Rear member of a box lid that frames a print, 208 x 158 mm overall. Datum: outer face y = 0, underside z = 0, mid-length x = 0.

- End members of equal width meet it in 45° mitres. Their shared top arch is 10 mm high at y = 0 and 21.5 mm at y = 79.
- Each corner takes a triangular key, 2.95 mm thick, legs 36 mm, centred at z = 5.5.
- Glass (2 mm), backer (6 mm) and felt (3 mm) load from below, edges at y = 28, with 1 mm of side room. They must not rattle if 0.4 mm thin in total.
- Cover 2 to 5 mm of the print, also 152 x 102 mm, wherever it slides.
- A turn button, 8 mm wide and 1.5 mm thick, reaches 12 mm from its 2.2 x 13 mm screw, which pulls with 119 N.
- Hinge screws, 2 x 12 mm, pass 1.5 mm leaves at x = ±51 and ±67, y = 13.5.
- Quantity: 2,000 a year.

The print's edge lies at y = 28, so a 31 mm rail covers 3 mm of it, and 2 to 4 mm once it slides. The rebate starts at y = 27 for the 1 mm of room.

The stack is 11 mm thick. A rebate 10.6 mm deep makes the button squeeze the felt 0.4 mm, which uses up the permitted thinness. The arch leaves 6 mm of wood above the rebate's outer wall.

The button's pilot is 5.5 mm outside the rebate. The button then laps the backer by 5.5 mm, and clears the rebate by 1.5 mm when turned. Its screw has 11.5 mm in the wood; the grip against 119 N needs a test.

Hinge screws enter 10.5 mm, with over 2 mm of wood above their pilot holes.

Cedar strip is planed, mitred and rebated. The 3 mm key slots, the pilots and the arch are cut in the glued frame, so the tops run flush across the mitres. The flat underside holds the frame for that cut.

CAD program (FreeCAD, mm):

```python
"""Back rail."""

import FreeCAD as App
import Part
from FreeCAD import Vector

MITRE = 45
CORNER_R = 2
KERF = 3  # of the saw that cuts the key slots
LID_KEY_LEG = 36
LID_KEY_Z = 5.5
PRINT_L = 152
PRINT_LAP = 3
PRINT_ROOM = 1  # round pane and backer
PANE_T = 2
BACKER_T = 6
FACING_T = 3  # felt under the backer
FACING_SQUEEZE = 0.4  # by the buttons, with no print in; it presses the stack on the ledge
LID_L, LID_W = 208, 158
LID_IN = 3.5  # from the back face of the box below; the lid stands out as far in front, as a lip to lift by
RAIL_W = (LID_L - PRINT_L) / 2 + PRINT_LAP
EAVE_H = 10
CROWN_H = 21.5
RISE = CROWN_H - EAVE_H
ARCH_R = (LID_W**2 / 4 + RISE**2) / (2 * RISE)
LID_EASE = 0.5
REBATE_Y = RAIL_W - PRINT_LAP - PRINT_ROOM  # from the rail's outer face
LEDGE_Z = PANE_T + BACKER_T + FACING_T - FACING_SQUEEZE
HINGE_X = 59
HINGE_XS = (-HINGE_X, HINGE_X)
AXIS_IN = 1.5  # hinge pin, from the same face of the box
SHOULDER_OUT = LID_IN - AXIS_IN  # from the pin to a leaf's edge beside its knuckles, flush with the lid's
HOLE_PITCH = 16
LID_HOLE_OUT = 15.5
HOLE_XS = [x + side * HOLE_PITCH / 2 for x in HINGE_XS for side in (-1, 1)]
RAIL_HOLES = [(x, LID_HOLE_OUT - SHOULDER_OUT) for x in HOLE_XS]
PILOT_D, PILOT_DEPTH = 1.4, 11.2
BUTTON_IN = 5.5  # from the rebate to the screw
BUTTON_Y = REBATE_Y - BUTTON_IN
BUTTON_PILOT_DEPTH = 12


def prism(points, z, height):
    outline = [Vector(x, y, z) for x, y in points]
    wire = Part.makePolygon(outline + outline[:1])
    return Part.Face(wire).extrude(Vector(0, 0, height))


def key_slots(length, leg, height):
    """What the saw takes out across the two mitred ends."""
    return [
        prism(
            [(x + leg, 0), (x, leg), (x - leg, 0), (x, -leg)],
            height - KERF / 2,
            KERF,
        )
        for x in (-length / 2, length / 2)
    ]


def plain_rail(length, arch_plane):
    """A rail of the lid; arch_plane is square to the arch's axis, with its origin on it."""
    arch = Part.makeCylinder(ARCH_R, 2 * length, Vector(0, 0, -length))
    arch.Placement = arch_plane

    inset = RAIL_W / math.tan(math.radians(MITRE))
    mitred = prism(
        [
            (-length / 2, 0),
            (length / 2, 0),
            (length / 2 - inset, RAIL_W),
            (-length / 2 + inset, RAIL_W),
        ],
        0,
        2 * CROWN_H,
    )

    rail = Part.makeBox(length, 2 * RAIL_W, 2 * CROWN_H, Vector(-length / 2, 0, 0))
    uprights = [e for e in rail.Edges if e.BoundBox.ZLength > CROWN_H]
    rail = rail.makeFillet(CORNER_R, uprights).common(arch)
    top = max(rail.Faces, key=lambda f: f.CenterOfMass.z)
    rail = rail.makeFillet(LID_EASE, top.Edges).common(mitred)

    # rebate for pane, print and backer
    rebate = Part.makeBox(length, RAIL_W, LEDGE_Z, Vector(-length / 2, REBATE_Y, 0))
    # pilot for the button's screw
    pilot = Part.makeCylinder(PILOT_D / 2, BUTTON_PILOT_DEPTH, Vector(0, BUTTON_Y, 0))
    return rail.cut([rebate, pilot] + key_slots(length, LID_KEY_LEG, LID_KEY_Z))


def make_front_rail():
    return plain_rail(
        LID_L,
        App.Placement(
            Vector(0, LID_W / 2, CROWN_H - ARCH_R),
            App.Rotation(Vector(0, 1, 0), Vector(0, 0, 1), Vector(1, 0, 0)),
        ),
    )


import math

hinge_pilots = [
    Part.makeCylinder(PILOT_D / 2, PILOT_DEPTH, Vector(x, y, 0)) for x, y in RAIL_HOLES
]

result = make_front_rail().cut(hinge_pilots)
Part.show(result)
```
